In a hand-cranked music box, this wheel takes the drive from a worm and passes it to the drum in one direction only. Distances are from the shoulder it rests on, along its axis.

1. It turns on a 4 mm arbor. The shoulder is 6.4 mm across, and a fixed wall stands at 7.1 mm.
2. The worm is single-start, right-hand, module 0.35, 20 degrees, 4.1 mm in pitch diameter. Its axis crosses at right angles at 5.1 mm, 6.25 mm from the arbor's axis.
3. Twenty-four crank turns make one turn of the wheel.
4. The drum has an internal ratchet from -0.1 to 1.1 mm: 24 saw teeth with radial driving faces, between radii of 7.5 and 8 mm. Seen from the wall, the wheel drives it anticlockwise.
5. Forward torque reaches 230 N·mm if the drum is blocked. In reverse the wheel must slip with little drag, thousands of times.

The yearly quantity is 100,000.

Slipping in reverse needs springs, and nylon (PA6) lets the springs and the gear be one moulding, parted between teeth and pawls.

- With a single-start worm, 24:1 means 24 teeth. The pitch diameter is 8.4 mm and the toothed part 5.6 mm long, which leaves 0.2 mm to the wall.
- Two opposite pawls, 0.9 mm thick, 1.3 mm wide and about 8 mm long, hang from short spokes. To pass a ratchet tooth a tip bends about 0.7 mm. The strain is 1.5 x 0.9 x 0.7 / 8² = 1.5%, low enough for repeated clicking, and the force that bends each tip is about 0.4 N, which is light.
- They point into the teeth, so forward load draws them in. At rest they lie unstressed, so the nylon takes no set.
- Lighter pawls would cost too much strength. At 230 N·mm each carries 230 / (2 x 5.66) = 20 N along its length. Nylon that has taken up moisture from the air has a modulus of about 1,200 MPa, and a pawl 0.6 mm thick, held at its root and pinned at its tip, then buckles at 20.2 x 1,200 x 0.0234 / 8² = 9 N, or about 100 N·mm. At 0.9 mm it holds 20.2 x 1,200 x 0.079 / 8² = 30 N, or about 340 N·mm for the two.
- The spokes are 2.5 mm wide. 20 N acting 1.8 mm from the hub bends them with 20 x 1.8 x 6 / (1.3 x 2.5²) = 27 MPa, and moist nylon yields at about 45 MPa; spokes 1.5 mm wide would see 74 MPa. Their outer corners are rounded to 2 mm, which clears the ratchet by 0.2 mm. A blocked-drum test is needed even so, for the small gear teeth as well.
- The 4.2 mm bore runs freely on the arbor.

The model, in FreeCAD:

```python
"""Worm wheel. From the face between its teeth and its pawls, whose tips fit the ratchet."""

from math import acos, cos, degrees, pi, radians, sin, tan
import FreeCAD as App
import Part
from FreeCAD import Vector

CONE_D = 4
RATCHET_D = 16
RATCHET_TEETH = 24
RATCHET_H = 0.5
PAWL_T, PAWL_W, PAWL_ROOT, SPOKE_W, SPOKE_R, WHEEL_HUB_D = 0.9, 1.3, -2.6, 2.5, 2, 9.6
PAWL_Y = -RATCHET_D / 2 * cos(radians(45))
PAWL_OUTER = PAWL_Y + 0.3 - PAWL_T  # thickened outward, as the inner side must not reach past the tips of the ratchet's teeth
WHEEL_PLAY = 0.2
MODULE, WHEEL_TEETH, WHEEL_L, BACKLASH = 0.35, 24, 5.6, 0.06


def polar(r, angle):
    """The point at a radius and an angle in degrees."""
    return Vector(r * cos(radians(angle)), r * sin(radians(angle)), 0)


def gear(module, teeth):
    """The outline of a 20 degree involute gear, with a tooth on +x."""
    pitch, base = module * teeth / 2, module * teeth / 2 * cos(radians(20))
    radii = (pitch - 1.25 * module, pitch, pitch + module)
    roll = [acos(min(1, base / r)) for r in radii]
    half = [degrees((pi * module / 2 - BACKLASH) / (2 * pitch) + tan(roll[1]) - roll[1] - tan(a) + a) for a in roll]
    outline = []
    for k in range(teeth):
        rise, fall, after = ([polar(r, n * 360 / teeth + side * h) for r, h in zip(radii, half)]
                             for n, side in ((k, -1), (k, 1), (k + 1, -1)))
        outline += [
            Part.Arc(rise[0], rise[1], rise[2]).toShape(),
            Part.LineSegment(rise[2], fall[2]).toShape(),
            Part.Arc(fall[2], fall[1], fall[0]).toShape(),
            Part.LineSegment(fall[0], after[0]).toShape(),
        ]
    return Part.Wire(outline)


def ratchet():
    """The outline of the hollow with the saw teeth; their steep faces are radial."""
    radii = (RATCHET_D / 2, RATCHET_D / 2 - RATCHET_H)
    points = [polar(r, k * 360 / RATCHET_TEETH) for k in range(RATCHET_TEETH) for r in radii]
    return Part.makePolygon(points + points[:1])


arm = Part.makeBox(RATCHET_D, PAWL_T, PAWL_W, Vector(PAWL_ROOT, PAWL_OUTER, -PAWL_W))
spoke = Part.makeBox(SPOKE_W, -PAWL_Y, PAWL_W, Vector(PAWL_ROOT - SPOKE_W, PAWL_OUTER, -PAWL_W))
corner = [
    e for e in spoke.Edges
    if e.CenterOfMass.x < PAWL_ROOT - SPOKE_W + 0.01 and e.CenterOfMass.y < PAWL_OUTER + 0.01
]  # the spoke's outer corner, which must clear the ratchet
pawl = arm.fuse(spoke.makeFillet(SPOKE_R, corner)).removeSplitter()

bottom = Vector(0, 0, -PAWL_W)
hub = Part.makeCylinder(WHEEL_HUB_D / 2, PAWL_W, bottom)
pawls = hub.multiFuse([pawl, pawl.rotated(Vector(0, 0, 0), Vector(0, 0, 1), 180)])
pawls = pawls.common(Part.Face(ratchet()).extrude(bottom))
wheel = pawls.fuse(Part.Face(gear(MODULE, WHEEL_TEETH)).extrude(Vector(0, 0, WHEEL_L)))
hole = Part.makeCylinder((CONE_D + WHEEL_PLAY) / 2, PAWL_W + WHEEL_L, bottom)

result = wheel.cut(hole).removeSplitter()
Part.show(result)
```
